A robot's turret is open at the top, where a motor stands out. This cover closes it. Datum: the turret's axis at the seat, x forward, z up.

- The opening lies within 150 mm radius and y = −60 to 72, narrowing to y = −47 ahead of x = −50.
- The motor's axis is at x = −88.5, y = 0. Its round end, 72 mm across, reaches z = 62.
- In front, a wall slopes from x = 22 at the seat to x = 46 at z = 138.
- M5 threads: (−92, −72), (−10, −59), (−80, 84), (−10, 84).
- A rubber gasket lies on the seat under the cover, 1 mm thick and 0.8 mm when squeezed.
- The robot's arm swings past at y = −68, no lower than z = 15.
- A lug on the arm, with its buffers, sweeps a 134 mm radius about x = 150, z = 98, reaching in to y = −32.
- Dust, oil mist and knocks. 300 a year.

The shape is a deep shell with a sloping roof and a bite out of one side, which folded sheet would need many seams to follow. A sand casting in A356 makes it in one piece from an affordable pattern. The wall is 4 mm, the sides have 1.5° of draft, and the top edges are rounded by 16 mm. The front leans outward by 10° as it rises and would lock the pattern in the sand, so a core forms it together with the bite; another forms the inside.

The roof rises from 72 mm at the back toward the sloping wall. Over the motor's rear edge its inside is 78 mm high, which with the gasket leaves 17 mm clear. The front edge follows the wall at a 2 mm gap.

On the arm's side the shell stays within y = −64 and steps in to −51 ahead. A scoop of 139 mm radius clears the swinging lug and buffers by 5 mm round the rim and 3 mm at the end.

Four low ears carry the M5 screws outside the shell. They are cast 7.5 mm thick and spot-faced to 6, so the heads sit flat below the arm's path.

CAD program (FreeCAD, mm):

```python
"""Turret hood."""

import math
import FreeCAD as App
import Part
from FreeCAD import Vector

SHOULDER_X, SHOULDER_Z = 150, 210  # J2, from J1 and the turret's underside
ARM_Y = -66  # the upper arm's joint faces
DRAFT = 1.5
SPOT = 1.5
CLEAR = {3: 3.4, 4: 4.5, 5: 5.5, 6: 6.6, 8: 9, 10: 11, 12: 13.5, 14: 15.5, 16: 17.5}

TURRET_H = 112
CHEEK_FOOT = (22, TURRET_H)
CHEEK_TOP = (46, 250)
STOP_BUFFER = 32  # across, and high
STOP_HEIGHT = STOP_BUFFER + 2
STOP_RELIEF = 138  # its radius
LUG_PLAY = 3
HOOD_NEAR, HOOD_WAIST, HOOD_FAR, HOOD_CREASE, HOOD_WALL, HOOD_R = 64, 51, 76, -52, 4, 156
HOOD_HEIGHTS, HOOD_EDGE, HOOD_EAR, HOOD_EAR_T, HOOD_GAP = (72, 138), 16, 9, 6, 2  # the roof's height at the rear and at the cheek
HOOD_SCREWS = [(-92, -HOOD_NEAR - 8), (-10, -HOOD_WAIST - 8), (-80, HOOD_FAR + 8), (-10, HOOD_FAR + 8)]


def outline(pieces, z=0):
    """A closed wire at height z. A piece is a corner (x, y) or an arc (x, y, radius, start, end); lines join them."""
    edges = []
    first = last = None
    for x, y, *arc in pieces:
        if arc:
            r, start, end = arc
            points = [Vector(x + r * math.cos(a), y + r * math.sin(a), z) for a in (start, (start + end) / 2, end)]
        else:
            points = [Vector(x, y, z)]
        if last is None:
            first = points[0]
        elif last.distanceToPoint(points[0]) > 1e-6:
            edges.append(Part.LineSegment(last, points[0]).toShape())
        if arc:
            edges.append(Part.Arc(*points).toShape())
        last = points[-1]
    if last.distanceToPoint(first) > 1e-6:
        edges.append(Part.LineSegment(last, first).toShape())
    return Part.Wire(edges)


def drafted(plan, height, inset=0, slope=DRAFT):
    """A plan, given as a function of its inset, drawn up from the XY plane with draft."""
    top = inset + height * math.tan(math.radians(slope))
    return Part.makeLoft([outline(plan(inset)), outline(plan(top), height)], True, True)


def side(points):
    """An (x, z) outline, drawn across the whole hood."""
    points = [Vector(x, -200, z) for x, z in points]
    return Part.Face(Part.makePolygon(points + points[:1])).extrude(Vector(0, 400, 0))


def cheek_x(z):
    """The sloping rear wall of the cheek that carries J2."""
    return CHEEK_FOOT[0] + (z - CHEEK_FOOT[1]) * (CHEEK_TOP[0] - CHEEK_FOOT[0]) / (CHEEK_TOP[1] - CHEEK_FOOT[1])


def relief_floor():
    return ARM_Y + STOP_HEIGHT + LUG_PLAY


def hood_plan(inset=0):
    """The hood's outline on the turret: round behind, stepped on the near side, running on to the front."""
    r = HOOD_EDGE + 8
    corner, crease = 30, 4
    step_x, step_y = HOOD_CREASE + 6 - r, r - HOOD_NEAR
    crease_y = -HOOD_WAIST - crease
    turn = math.asin((step_y - crease_y) / (r + crease))
    crease_x = step_x + (r + crease) * math.cos(turn)
    reach = HOOD_R - corner
    far = math.pi - math.asin((HOOD_FAR - corner) / reach)
    near = math.pi + math.asin((HOOD_NEAR - corner) / reach)
    # the front end stays at x = 100 whatever the inset, so that the straight walls loft to true planes
    return [
        (step_x, step_y, r - inset, -math.pi / 2, -turn),
        (crease_x, crease_y, crease + inset, math.pi - turn, math.pi / 2),
        (100, -HOOD_WAIST + inset),
        (100, HOOD_FAR - inset),
        (reach * math.cos(far), reach * math.sin(far), corner - inset, math.pi / 2, far),
        (0, 0, HOOD_R - inset, far, near),
        (reach * math.cos(near), reach * math.sin(near), corner - inset, near, 1.5 * math.pi),
    ]


def hood_skin(wall=0):
    """The hood from its seat up, clear of the cheek and of the J2 buffers; with wall, the room inside."""
    low, high = HOOD_HEIGHTS
    rise = (high - low) / (HOOD_R + CHEEK_TOP[0])
    lean = cheek_x(1) - cheek_x(0)

    def roof(x):
        return low + (x + HOOD_R) * rise - wall * math.hypot(1, rise)

    def front(z):
        return CHEEK_FOOT[0] - HOOD_GAP + z * lean - wall * math.hypot(1, lean)

    skin = drafted(hood_plan, 170, wall)
    skin = skin.common(side([(-200, -10), (95, -10), (95, roof(95)), (-200, roof(-200))]))
    edges = [e for e in skin.Edges
             if e.CenterOfMass.x < 90 and abs(e.CenterOfMass.z - roof(e.CenterOfMass.x)) < 0.01]
    skin = skin.makeFillet(HOOD_EDGE - wall, edges)
    skin = skin.common(side([(-200, -10), (front(-10), -10), (front(200), 200), (-200, 200)]))

    floor = relief_floor() + wall
    relief = Part.makeCylinder(STOP_RELIEF + 1 + wall, floor + 2 * HOOD_NEAR)
    relief.Placement = App.Placement(Vector(SHOULDER_X, floor, SHOULDER_Z - TURRET_H),
                                     App.Rotation(Vector(1, 0, 0), 90))
    relief = relief.makeFillet(2 + wall, [e for e in relief.Edges if isinstance(e.Curve, Part.Circle)])
    return skin.cut(relief)


def hood_ear(x, y):
    y -= math.copysign(1.5, y)
    r = HOOD_EAR - 3
    dx, dy = HOOD_EAR - r, HOOD_EAR + 1.5 - r
    quarter = math.pi / 2

    def plan(inset):
        return [
            (x + dx, y - dy, r - inset, -quarter, 0),
            (x + dx, y + dy, r - inset, 0, quarter),
            (x - dx, y + dy, r - inset, quarter, 2 * quarter),
            (x - dx, y - dy, r - inset, 2 * quarter, 3 * quarter),
        ]

    height = HOOD_EAR_T + SPOT
    ear = drafted(plan, height, slope=2)
    return ear.makeFillet(1, [e for e in ear.Edges if e.CenterOfMass.z > height - 0.01])


def at_ear_root(edge):
    """Whether an edge lies where an ear meets the hood's drafted wall."""
    c = edge.CenterOfMass
    if not 1 < c.z < 2 * HOOD_EAR_T:
        return False
    lean = c.z * math.tan(math.radians(DRAFT))
    return any(abs(c.x - x) < HOOD_EAR + 1 and c.y * y > 0 and abs(abs(c.y) - (abs(y) - 8 - lean)) < 0.01
               for x, y in HOOD_SCREWS)


def hood_with_ears():
    skin = hood_skin().fuse([hood_ear(x, y) for x, y in HOOD_SCREWS]).removeSplitter()
    return skin.makeFillet(2, [e for e in skin.Edges if at_ear_root(e)])


HOOD_HOLES = [Part.makeCylinder(CLEAR[5] / 2, HOOD_EAR_T, Vector(x, y, 0)) for x, y in HOOD_SCREWS]
HOOD_SPOTS = [Part.makeCylinder(12 / 2, SPOT, Vector(x, y, HOOD_EAR_T)) for x, y in HOOD_SCREWS]

hood = hood_with_ears()
hood = hood.cut(hood_skin(HOOD_WALL))
hood = hood.cut(HOOD_HOLES + HOOD_SPOTS).removeSplitter()

result = hood
Part.show(result)
```
